Close the underside of a bench robot's cast base and carry a circuit board on the inside. Datum: the shoulder axis, x forward, z up from the bench.

- The base has a recess 4 mm deep. Its outline joins a rectangle from x = -144.5 to 8, y = ±68, corners R8, with a circle of 127 mm about the axis.
- Four M3 threads in the recess floor: x = -5 and -112, y = ±63.
- The board's four fixing holes lie at x = -121 and -55, y = -28 and 8. It needs 6 mm of air beneath it.
- The base stands flat on the bench, so nothing may project below z = 0.

The plate carries only the board and comes off for service. Dry indoor air. 1,500 a year.

This is a flat cover with almost no load, so I laser-cut it from DC01 sheet, 1.52 mm thick, and zinc-plate it. Bends would gain nothing.

The outline follows the recess with 0.5 mm of play all round. Seated on the recess floor, the plate leaves 4 - 1.52 = 2.48 mm above the bench. An M3 button head is about 1.65 mm high, so it stays 0.8 mm clear and needs no countersink, which sheet this thin couldn't hold anyway.

The screw holes are 3.4 mm. Four 4.2 mm holes take pressed-in standoffs for the board. They are 8 mm long from the plate's underside, which leaves 6.5 mm of air. The board therefore comes out with the plate, and no screw for it has to be reached from inside the base.

The model, in FreeCAD:

```python
"""Bottom plate. Its underside is z = 0 here, and lies 2.48 mm above the bench."""

import FreeCAD as App
import Part
from FreeCAD import Vector


def paired(*places):
    """Each place, and its twin across the x axis."""
    return [(x, side * y) for x, y in places for side in (-1, 1)]


CLEAR = {3: 3.4, 4: 4.5, 5: 5.5, 8: 9}
BASE_REAR = -148
BOTTOM_T = 1.52
BOTTOM_SCREWS = paired((-5, 63), (-112, 63))
ENCODER_BOARD_AT = (-88, -10)
ENCODER_BOARD_HOLES = paired((-33, 18), (33, 18))
STANDOFF_D = 4.2


def oblong(x0, x1, half, radius, height):
    """A plate with rounded upright corners, centred on the x axis."""
    box = Part.makeBox(x1 - x0, 2 * half, height, Vector(x0, -half, 0))
    upright = [e for e in box.Edges if e.BoundBox.ZLength > height / 2]
    return box.makeFillet(radius, upright)


def holes(places, d, z0, z1):
    """Holes of one size between two heights."""
    return [Part.makeCylinder(d / 2, abs(z1 - z0), Vector(x, y, min(z0, z1))) for x, y in places]


def shifted(places, by):
    return [(x + by[0], y + by[1]) for x, y in places]


def bottom_plan(height, grow=0.0):
    shape = oblong(BASE_REAR + 3.5 - grow, 8 + grow, 68 + grow, 8 + grow, height)
    # The seam of the round front is turned to the rear, inside the oblong
    front = Part.makeCylinder(63.5 + grow, height).rotated(Vector(0, 0, 0), Vector(0, 0, 1), 180)
    return shape.fuse(front).removeSplitter()


BOARD_STANDOFFS = shifted(ENCODER_BOARD_HOLES, ENCODER_BOARD_AT)

plate = bottom_plan(BOTTOM_T, -0.5)
plate = plate.cut(
    holes(BOTTOM_SCREWS, CLEAR[3], 0, BOTTOM_T)
    + holes(BOARD_STANDOFFS, STANDOFF_D, 0, BOTTOM_T)
)

result = plate
Part.show(result)
```
